- Closes the feedback chamber at the back of a servo motor; fitters take it off to set the commutation.
- Measure from the rear shield's seating face, z = 0, z rearward.
- The shield is 190 mm square with 27 mm corners. Its pilot bore is 170 across and 5.5 deep, opening to 173.2 for the first 2.7 mm, where a 2 mm O-ring lies.
- Four M4 threads, 9 deep, at radius 103; the first at 54.5 degrees, the rest at quarter turns.
- Four bosses, 16 across, stand 7 proud at (±76, ±76).
- Wire loops rise to about z = 13 inside the pilot circle.
- Free room behind: to z = 63.
- Coolant spray, IP64; no load but handling.
- 3,000 a year.

The cover is a shallow A380 die casting, 18 mm high. Its roof is 3.5 mm thick, so the inside reaches z = 14.5 and clears the wires.

Two walls do separate jobs. The outer one follows the square shield. A ring wall inside it carries the pilot, turned to 169.92 x 5, and its turned face closes the O-ring's groove. The shield's four bosses stand in the corners between the walls, outside the seal.

The screws are outside the seal too, so they need no sealing washers. Their bosses are tied to the outer wall. Heads sit in counterbores at z = 12: an M4 x 20 screw then reaches 8 mm into the 9 mm thread, and its head stays below the surface.

Draft is 1 degree outside and about 2 to 2.5 on the walls inside. Only the pilot and seating face are machined.

The model, in CadQuery:

```python
"""Rear cover."""

import math
import cadquery as cq

SQUARE, BODY_R = 190, 27
COVER_L = 18
STOCK = 0.6
DRAFT_OUT = 1
DRAFT_IN = 2.5
REGISTER_PLAY = 0.08
GLAND_STEP = 1.6
FILLET = 1.5
WALL = 3.5
COVER_PILOT_D, COVER_PILOT_L, COVER_EDGE, COVER_WALL = 170, 5, 5, 2.8
COVER_SCREW_R, COVER_SCREW_TURN, COVER_BOSS_D, COVER_SEAT = 103, 54.5, 12, 12
CLEAR_M4 = 4.5
COUNTERBORE_M4 = 7.5
FAR = 150


def polar(radius, degrees):
    return radius * math.cos(math.radians(degrees)), radius * math.sin(math.radians(degrees))


COVER_SCREWS = [polar(COVER_SCREW_R, COVER_SCREW_TURN + 90 * k) for k in range(4)]


def section(points):
    """A closed outline; a third number rounds that corner."""
    outline = [p[:2] for p in points]
    sketch = cq.Sketch().polygon(outline + outline[:1])
    for u, v, radius in (p for p in points if len(p) > 2):
        sketch = sketch.vertices(cq.selectors.NearestToPointSelector((u, v, 0))).fillet(radius).reset()
    return sketch


def turned(points):
    """The section in XZ, turned about the Z axis."""
    return cq.Workplane("XZ").placeSketch(section(points)).revolve(360, (0, 0, 0), (0, 1, 0))


def rounded_rectangle(width, height, radius):
    return cq.Sketch().rect(width, height).vertices().fillet(radius).reset()


COVER_PROFILE = [(COVER_PILOT_D - 1, -COVER_PILOT_L), (COVER_PILOT_D - REGISTER_PLAY, 1 - COVER_PILOT_L), (COVER_PILOT_D - REGISTER_PLAY, 0)]


def rear_cover_casting():
    inside, ring_in = COVER_L - WALL, COVER_PILOT_D / 2 - COVER_WALL + 0.5
    cover = (
        cq.Workplane("XY", origin=(0, 0, -STOCK))
        .placeSketch(rounded_rectangle(SQUARE - 0.2, SQUARE - 0.2, BODY_R))
        .extrude(COVER_L + STOCK, taper=DRAFT_OUT)
        .faces(">Z").edges().fillet(COVER_EDGE)
    )
    room = (
        cq.Workplane("XY", origin=(0, 0, -STOCK))
        .placeSketch(rounded_rectangle(SQUARE - 2 * COVER_WALL, SQUARE - 2 * COVER_WALL, BODY_R - COVER_WALL))
        .extrude(inside + STOCK, taper=DRAFT_IN)
        .faces(">Z").edges().fillet(FILLET)
    )
    cover = cover.cut(room)

    # The ring wall carries the pilot and closes the O-ring's gland
    ring_out = COVER_PILOT_D / 2 + GLAND_STEP + 0.9
    ring = turned([
        (ring_in, -COVER_PILOT_L),
        (COVER_PILOT_D / 2 + STOCK / 2, -COVER_PILOT_L),
        (COVER_PILOT_D / 2 + STOCK, -STOCK),
        (ring_out - 0.2, -STOCK),
        (ring_out + 0.3, inside + 0.1, 1),
        (ring_out + 1.4, inside + 0.1),
        (ring_out + 1.4, inside + 1),
        (ring_in - 2.5, inside + 1),
        (ring_in - 2.5, inside + 0.1),
        (ring_in - 0.8, inside + 0.1, FILLET),
    ])
    cover = cover.union(ring)

    # Each screw boss is tied to the wall beside it
    boss = (
        cq.Workplane("XY", origin=(COVER_SCREWS[0][0], COVER_SCREWS[0][1] + 2, -STOCK))
        .placeSketch(rounded_rectangle(COVER_BOSS_D - 1, COVER_BOSS_D + 3, 3))
        .extrude(inside + 0.5 + STOCK, taper=-DRAFT_IN)
    )
    for k in range(4):
        cover = cover.union(boss.rotate((0, 0, 0), (0, 0, 1), 90 * k))

    screw_hole = turned([
        (0, -STOCK),
        (CLEAR_M4 / 2 + 0.55, -STOCK),
        (CLEAR_M4 / 2, COVER_SEAT),
        (COUNTERBORE_M4 / 2, COVER_SEAT),
        (COUNTERBORE_M4 / 2 + 0.3, COVER_L),
        (0, COVER_L),
    ])
    for x, y in COVER_SCREWS:
        cover = cover.cut(screw_hole.translate((x, y, 0)))
    return cover


# What the lathe takes off round the spigot and the face at its foot
outer_stock = turned([(d / 2, z) for d, z in COVER_PROFILE] + [(FAR, COVER_PROFILE[-1][1]), (FAR, COVER_PROFILE[0][1])])

result = rear_cover_casting().cut(outer_stock)
```
